- Measures the torque between a reducer's output and the next link of a robot arm, and carries that link.
- Heights count from the reducer's output face. Register there: Ø77 bore. Bolt circle: Ø112, twelve places, eleven M10 and one 10 mm dowel.
- The reducer's still housing ends 1 mm below that face, outside Ø157.
- Link face at 22 mm: register Ø165, sixteen M8 on Ø184, one 8 mm dowel. The link is bolted on first; the M10 screws then go in through its Ø141 hole.
- A lip seal for a 206 mm shaft runs between 2 and 12 mm.
- A Ø50 cable tube, its end turned to 49.56 mm, is pressed into the middle from below. Above it a cable bush stands on the hub, with a Ø45.7 spigot in the hub's bore. Two half-ring boards, 50 to 80 mm in diameter, stand on M3 screws on Ø65.
- Peak: 2,392 N·m torque together with 2,392 N·m tilt. Two independent measuring channels.
- 1,600 a year, indoors, 0 to 40 °C.

Torque must strain the part visibly, while an equal tilt must not break it. Spokes that are narrow round the axis and deep along it do both. Twelve of them, 6 mm wide, 23 mm deep and 22 mm long, join hub and rim.

At peak torque each takes 2,392 / (12 × 0.069) = 2.9 kN. Over half its length that is 32 N·m, or 230 MPa. The tilt adds about 120 MPa on the worst spoke. Tempered 42CrMo4, with a yield of 500 MPa or more, stays elastic.

It is turned from a disc sawn off round bar, so registers and seal track run true; then the slots and holes are milled. Each slot loops round a hub screw or the dowel, which lets screws and spokes share the same ring. The rim and the spokes stand 1 mm off the output face, so only the hub bears on it. The M8 heads sink 9 mm into the rim and stay clear of the still housing. A 5 mm recess in the hub takes the boards' spacers and the cable bush. Nickel plating protects the steel.

The model, in build123d:

```python
"""Torque sensor 58. The reducer's output face, from which the brief counts heights, lies at z = 36; the link is above it."""

import math
from collections import namedtuple
from dataclasses import dataclass, replace
from build123d import *

FIT = 0.03
LEAD = 0.5  # lead-in chamfer
PILOT, PILOT_PLAY = 3, 0.12  # length of a spigot, and its play in a register, which lets the dowel beside it enter
REAM_STOCK, REAM_RUNOUT = 0.2, 1
BOARD, SPACER, SPACER_D, BOARD_SCREW = 1.6, 10, 6, 16
BOARD_ENGAGED = BOARD_SCREW - SPACER - BOARD
PITCH = {3: 0.5, 4: 0.7, 5: 0.8, 6: 1, 8: 1.25, 10: 1.5, 12: 1, 16: 2}  # M12 is the fine thread of fittings
CLEAR = {3: 3.4, 4: 4.5, 5: 5.5, 6: 6.6, 8: 9, 10: 11, 16: 18}
COUNTERBORE = {3: 6, 4: 8, 5: 10, 6: 11, 8: 14}
HEADS = {3: (5.5, 2.5), 4: (7, 3), 5: (8.5, 4), 6: (10, 5), 8: (13, 6), 10: (16, 8), 16: (24, 14)}  # ISO 4762: head, key
DOWN = (Align.CENTER, Align.CENTER, Align.MAX)
FLIP = Rot(180, 0, 0)


def cos(angle):
    return math.cos(math.radians(angle))


def sin(angle):
    return math.sin(math.radians(angle))


def ring(pcd, count, z=0, start=None):
    """Places on a bolt circle, astride the x axis unless a start angle is given."""
    start = 180 / count if start is None else start
    return [Pos(pcd / 2 * cos(start + 360 * k / count), pcd / 2 * sin(start + 360 * k / count), z) for k in range(count)]


Bolts = namedtuple("Bolts", "pcd count m length pin", defaults=[0])  # pin: angle of the dowel that clocks the ring; it is as thick as the screws
Washer = namedtuple("Washer", "waves thick width fitted free newtons")


@dataclass(frozen=True)
class Tail:
    """What drives of two sizes share: cable bore, rotor bearing, brake, encoder, tail cap, socket and sensor boards."""
    name: str
    bore: float
    sleeve: tuple  # diameter, wall
    bundle: float  # bore of cable bush and tail cap
    bearing: tuple  # bore, diameter, width
    spring: Washer
    brake: tuple  # diameter, length, N m, name
    reader: tuple  # radial, across, high
    cap: tuple  # diameter, thickness behind the encoder, radius of the mouth
    socket: tuple  # high, wide, long, lead hole
    board: tuple  # bore, diameter
    m: int  # screws of shaft, housing and brake
    long: int
    short: int
    foot: float  # flange of the motor housing
    wall: float

    ledge = property(lambda t: round(t.bearing[1] - 2 * t.spring.width))  # bore behind the wave washer, which centres the brake
    tail_bore = property(lambda t: t.sleeve[0] - 2 * t.sleeve[1] + SLEEVE_SKIM)
    sleeve_seat = property(lambda t: t.sleeve[0] - SLEEVE_SKIM)
    cap_height = property(lambda t: t.reader[2] + 1 + t.cap[1])
    board_pcd = property(lambda t: sum(t.board) / 2)


LARGE = Tail("large", 52, (50, 2), 40, (60, 78, 10), Washer(5, 0.7, 3.3, 2, 3.2, 190), (122, 20, 10, "large"), (14, 30, 9), (112, 3, 6), (14, 36, 30, 8), (50, 80), 5, 20, 16, 8, 7)
HEAVY = replace(LARGE, brake=(150, 20, 20, "heavy"))
WINDING_GAP = 2.5
SPOKES = 12
BOARD_HOLES = (16, 164)
SLEEVE_SKIM = 0.5
BUSH_SEAT = 4
Flexure = namedtuple("Flexure", "d height web root tip slot spoke")  # the spokes run from radius root to tip, between slots
WELL = 5  # depth of the recess in the hub in which boards and bush stand


@dataclass(frozen=True)
class Size:
    """One size of drive. z = 0 is the seat of the reducer's flange; the output looks up."""
    size: int
    ratio: int
    tail: Tail
    flange: tuple  # diameter, thickness
    body: float
    depth: float
    output: tuple  # diameter, height
    nose: float  # the reducer's hollow input shaft
    nose_bolts: Bolts
    case_bolts: Bolts
    hub_bolts: Bolts
    rim_bolts: Bolts
    stator: tuple  # diameter, stack, end winding, bore
    rotor_bore: float
    housing_pcd: float
    sensor: Flexure
    pad_hole: float  # cored in the link, round the sensor's hub screws
    room: float  # counterbore round the reducer
    seal_width: float

    stack_top = property(lambda s: -s.depth - 4 - s.stator[2])
    stack_end = property(lambda s: s.stack_top - s.stator[1])
    floor = property(lambda s: s.stack_end - s.stator[2] - 1)
    pocket = property(lambda s: s.stack_end - s.stator[2] - WINDING_GAP)
    bearing_top = property(lambda s: s.floor + s.tail.spring.fitted - 0.5)
    back = property(lambda s: s.floor - s.tail.bearing[2] - 3)
    brake_end = property(lambda s: s.back - s.tail.brake[1])
    end = property(lambda s: s.brake_end - s.tail.reader[2])
    cap_back = property(lambda s: s.brake_end - s.tail.cap_height)
    nose_engaged = property(lambda s: 2 * s.nose_bolts.m - 1)
    nose_top = property(lambda s: s.nose_bolts.length - s.nose_engaged - s.depth)
    shell = property(lambda s: s.stator[0] / 2 + s.tail.wall)
    lead_z = property(lambda s: (s.stack_end + s.pocket) / 2)
    web_top = property(lambda s: s.output[1] + s.sensor.web)
    well_z = property(lambda s: s.web_top - WELL)
    well_radius = property(lambda s: s.tail.board_pcd / 2 + SPACER_D / 2 + LEAD)
    link = property(lambda s: s.output[1] + s.sensor.height)
    pilot = property(lambda s: 2 * s.sensor.tip + 5)
    register = property(lambda s: s.body + PILOT_PLAY)  # the reducer's spigot is as sold
    mouth = property(lambda s: s.output[1] - 3)
    seal_z = property(lambda s: s.output[1] + 2)
    seal_top = property(lambda s: s.seal_z + s.seal_width)
    seal_bore = property(lambda s: s.room - 2)
    sleeve_top = property(lambda s: s.well_z - BUSH_SEAT)
    board_z = property(lambda s: s.well_z + SPACER)


S58 = Size(58, 160, HEAVY, flange=(224, 16), body=192, depth=50, output=(156, 36), nose=76, nose_bolts=Bolts(64, 4, 5, 80),
           case_bolts=Bolts(208, 16, 8, 30), hub_bolts=Bolts(112, 12, 10, 40, 15), rim_bolts=Bolts(184, 16, 8, 25),
           stator=(150, 28, 7.5, 116), rotor_bore=98, housing_pcd=176, sensor=Flexure(206, 22, 24, 58, 80, 6, 6), pad_hole=141, room=226, seal_width=10)


def broken(points):
    """A closed outline of (r, z) points; a third number chamfers that corner, whatever its sign: turned() takes out the negative ones first and rounds those corners itself."""
    points = [p for p, q in zip(points, points[1:] + points[:1]) if p[:2] != q[:2]]
    out = []
    for before, p, after in zip(points[-1:] + points, points, points[1:] + points[:1]):
        if len(p) == 2:
            out.append(p)
        else:
            out += [tuple(a + (b - a) * abs(p[2]) / math.dist(p[:2], q[:2]) for a, b in zip(p[:2], q)) for q in (before, after)]
    return out


def round_corners(points):
    return [p for p in points if len(p) == 3 and p[2] < 0]


def turned(points):
    rounds = round_corners(points)
    with BuildPart() as part:
        with BuildSketch(Plane.XZ) as section:
            with BuildLine():
                Polyline(*broken([p[:2] if p in rounds else p for p in points]), close=True)
            make_face()
            for r, z, radius in rounds:
                fillet(section.vertices().sort_by_distance((r, z))[0], -radius)
        revolve(axis=Axis.Z)
    return part.part


def sink(places, d, depth, above=0):
    """Flat-bottomed holes, from each place down."""
    with Locations(*[at * Pos(0, 0, above) for at in places]):
        Cylinder(d / 2, depth + above, align=DOWN, mode=Mode.SUBTRACT)


def tap_drill(m, pitch=None):
    return math.ceil(10 * (m - (pitch or PITCH[m])) - 0.01) / 10


def thread_depth(m, engaged):
    return math.ceil(engaged + 1.5 * PITCH[m])


def tap(places, m, engaged):
    """Blind tapped holes for screws that go in so far."""
    depth, core = thread_depth(m, engaged), tap_drill(m) / 2
    end = depth + 2 * PITCH[m]
    hole = turned([(0, 1), (m / 2, 1), (m / 2, -depth), (core, -depth), (core, -end), (0, -end - core * sin(20) / cos(20))])
    with Locations(*places):
        add(hole, mode=Mode.SUBTRACT)


def ream(places, d, depth):
    sink(places, d, depth)
    sink(places, d - REAM_STOCK, depth + REAM_RUNOUT)


def on(at, places):
    return [at * p for p in places]


def bolt_ring(bolts, z=0, start=None):
    return ring(bolts.pcd, bolts.count, z, start)


def dowel(bolts, z=0):
    return ring(bolts.pcd, 1, z, bolts.pin)[0]


def dowel_hole(bolts, tight):
    """Diameter and depth: a dowel is pressed to the floor of one piece, and slips into the other."""
    return (bolts.m, bolts.m) if tight else (bolts.m + FIT, bolts.m + 1)


def rim_sink(s):
    return s.rim_bolts.m + 1


def hub_face(s):
    """Diameter of the face that bears on the reducer."""
    return s.hub_bolts.pcd + HEADS[s.hub_bolts.m][0]


def torque_sensor_profile(s):
    f, t, low, hub = s.sensor, s.tail, s.output[1], hub_face(s) / 2
    spigot, pilot, recess, bore, seat = (s.nose + 1 - PILOT_PLAY) / 2, (s.pilot - PILOT_PLAY) / 2, f.tip + 0.5, t.sleeve[0] / 2 - t.sleeve[1], t.sleeve_seat / 2
    return [(seat, low - PILOT, LEAD), (spigot, low - PILOT, LEAD), (spigot, low), (hub, low), (hub, low + 1), (f.d / 2, low + 1, 0.8),
            (f.d / 2, s.link, LEAD), (pilot, s.link), (pilot, s.link + PILOT, LEAD), (recess, s.link + PILOT), (recess, s.web_top),
            (s.well_radius, s.web_top, LEAD), (s.well_radius, s.well_z), (bore, s.well_z, LEAD), (bore, s.sleeve_top), (seat, s.sleeve_top)]


def sensor_window(s):
    """The corners of the middle line of a slot: out along one spoke, round a hub screw, and in along the next spoke."""
    f, pitch = s.sensor, 360 / SPOKES
    y = (f.spoke + f.slot) / 2
    leg = [f.root + f.slot / 2, math.sqrt((f.tip - f.slot / 2) ** 2 - y ** 2)]
    return [(x, y) for x in leg] + [(x * cos(pitch) + y * sin(pitch), x * sin(pitch) - y * cos(pitch)) for x in leg[::-1]]


def spoke_reliefs(s, z=0):
    """Places and diameter of the spot faces that lift the spokes off the reducer; their edges lie in the hub, behind the roots."""
    return ring(2 * s.sensor.root + s.sensor.slot, SPOKES, z, 0), 2 * s.sensor.slot + 2


def hub_screws(s, z=0):
    return bolt_ring(s.hub_bolts, z)[1:]  # the dowel has the first place


CHANNELS = [Location(), Rot(0, 0, 180)]


def on_board(t, angle, z=0):
    return ring(t.board_pcd, 1, z, angle)[0]


def board_screws(t, z=0):
    return [on_board(t, angle, z) for angle in BOARD_HOLES]


s = S58

f, (a, b, c, e) = s.sensor, sensor_window(s)
with BuildSketch() as window:
    with BuildLine(mode=Mode.PRIVATE):
        ways = [Line(a, b), RadiusArc(b, c, f.slot / 2 - f.tip), Line(c, e)]
    for way in ways:
        SlotArc(way, f.slot)
with BuildPart() as sensor:
    add(turned(torque_sensor_profile(s)))
    with BuildSketch(Plane.XY.offset(s.web_top)):
        with PolarLocations(0, SPOKES):
            add(window.sketch)
    extrude(amount=f.web, dir=(0, 0, -1), mode=Mode.SUBTRACT)
    sink(*spoke_reliefs(s, s.output[1]), 0, 1)
    sink(hub_screws(s, s.web_top), CLEAR[s.hub_bolts.m], f.web)
    ream([dowel(s.hub_bolts, s.output[1]) * FLIP], *dowel_hole(s.hub_bolts, tight=True))
    sink(bolt_ring(s.rim_bolts, s.link), CLEAR[s.rim_bolts.m], f.height)
    sink(bolt_ring(s.rim_bolts, s.output[1] + 1 + rim_sink(s)), COUNTERBORE[s.rim_bolts.m], rim_sink(s))
    ream([dowel(s.rim_bolts, s.link)], *dowel_hole(s.rim_bolts, tight=True))
    for channel in CHANNELS:
        tap(on(channel, board_screws(s.tail, s.well_z)), 3, BOARD_ENGAGED)

result = sensor.part
```
